- Under a drone hangs a load of 15 kg on a sling loop up to 8 mm thick. A sliding pin carries the loop and is drawn back to drop it. This piece holds pin, actuator and loop.
- Datum: centre of the payload plate's underside, x toward the tail, z up. The plate has 4.5 mm holes at x = ±9, y = ±16 mm for M4 x 10 screws from above; it is 3 mm thick. A lead comes down at x = -42.
- The loop hangs at x = 0.
- Actuator: 46 x 30 x 30 mm, pin 6 mm across, 10 mm above its base, stroke 16 mm. Two M3 threads in its base lie 11 and 41 mm behind its front face.
- The pin runs in two bushes, 8 mm outside and 6 mm long.
- Load: 280 N downward in a hard climb.
- Rain. At least 250 mm free below.
- 100 a year.

The pin must slide freely under load, so both its bushes need seats in one line. I mill the housing from one block of 6061, 100 x 46 x 45 mm, and ream an 8 mm bore straight through both.

A 10 mm slot from below takes the loop, open to both sides and roofed 6 mm under the plate. An 8 mm loop has only 1 mm of play a side, so a load that swings fore or aft drags it over the slot's two lower edges. Sharp edges could cut it and drop the load, so both have a smooth 3 mm radius over their full 46 mm, as round as the pin itself. An 8 mm wall on each side holds a bush right at the slot. Each carries 140 N, or 140/(6 x 8) = 3 MPa.

The M4 threads sit in the middle of these two walls, at x = ±9. The load goes straight up into the plate and does not bend the roof.

The actuator slides in from the open front end, onto a 3 mm floor with two screw holes. Side walls are 2 mm. A second pocket behind the slot saves mass, and has a drain in its floor.

Both pockets are 42 mm deep, with 5.5 mm corners so that a 10 mm cutter can reach down.

The part in build123d (millimetres):

```python
"""Release housing."""

from build123d import *

DOWN = (Align.CENTER, Align.CENTER, Align.MAX)
CUT = Mode.SUBTRACT
PITCH = {2: 0.4, 2.5: 0.45, 3: 0.5, 4: 0.7, 5: 0.8}
CLEAR = {2: 2.4, 2.2: 2.5, 2.5: 2.9, 3: 3.4, 4: 4.5, 5: 5.5}
WALL = 2
FRAME_THREAD = 8
RELEASE_FROM = -60
RELEASE_TO = 40
RELEASE_W = 46
RELEASE_H = 45
HOOK_SLOT = 10
HOOK_WALL = 8
HOOK_ROOF = 6
HOOK_ROUND = 3
ROD_D = 6
ROD_Z = -32
RELEASE_SCREWS = [(x, y) for x in (-9, 9) for y in (-16, 16)]
ACTUATOR_SCREW_X = (-54, -24)
RELEASE_DRAIN_X = 26
ROD_BUSH = (8, ROD_D + 0.03, 6)


def both_sides(half):
    """An outline from its half at positive second coordinates."""
    return [*half, *[(p[0], -p[1], *p[2:]) for p in reversed(half)]]


def outline(points, plane=Plane.XY):
    """A sketch through (u, v) or (u, v, corner radius)."""
    if sum(a[0] * b[1] - a[1] * b[0] for a, b in zip(points, [*points[1:], points[0]])) < 0:
        points = points[::-1]
    with BuildSketch(plane) as sketch:
        Polygon(*[p[:2] for p in points], align=None)
        for u, v, r in (p for p in points if len(p) > 2):
            fillet(sketch.vertices().sort_by_distance((u, v, 0))[0], r)
    return sketch.sketch


def face_at(origin, normal):
    return Location(Plane(origin, z_dir=normal))


def holes(places, d, depth):
    """Flat-bottomed holes down from each place."""
    with Locations(*places):
        Cylinder(d / 2, depth, align=DOWN, mode=CUT)


def tapped(places, m, depth):
    holes(places, m, depth)
    holes(places, m - PITCH[m], depth + 2.5 * PITCH[m])


def block(xs, ys, zs, mode=Mode.ADD):
    with Locations(tuple((a + b) / 2 for a, b in (xs, ys, zs))):
        Box(*(abs(b - a) for a, b in (xs, ys, zs)), mode=mode)


def span(size, middle=0):
    return middle - size / 2, middle + size / 2


def at_height(points, z):
    return [(x, y, z) for x, y in points]


HOOK_OUT, RELEASE_FLOOR = HOOK_SLOT / 2 + HOOK_WALL, 3 - RELEASE_H

y = RELEASE_W / 2 - WALL
with BuildPart() as housing:
    extrude(outline(both_sides([(RELEASE_FROM, RELEASE_W / 2), (RELEASE_TO, RELEASE_W / 2, 5)])), amount=-RELEASE_H)
    extrude(outline(both_sides([(RELEASE_FROM - 1, y), (-HOOK_OUT, y, 5.5)])), amount=RELEASE_FLOOR, mode=CUT)
    extrude(outline(both_sides([(HOOK_OUT, y, 5.5), (RELEASE_TO - WALL, y, 5.5)])), amount=RELEASE_FLOOR, mode=CUT)
    block(span(HOOK_SLOT), span(RELEASE_W), (-RELEASE_H, -HOOK_ROOF), CUT)
    mouth = housing.edges().filter_by(Axis.Y).group_by(Axis.Z)[0].filter_by_position(Axis.X, -HOOK_SLOT, HOOK_SLOT)
    fillet(mouth, HOOK_ROUND)  # a swinging load drags its loop over these edges
    holes([face_at((-HOOK_OUT, 0, ROD_Z), (-1, 0, 0))], ROD_BUSH[0], 2 * HOOK_OUT)
    holes([(x, 0, RELEASE_FLOOR) for x in (*ACTUATOR_SCREW_X, RELEASE_DRAIN_X)], CLEAR[3], 4)
    tapped(at_height(RELEASE_SCREWS, 0), 4, FRAME_THREAD)

result = housing.part
```
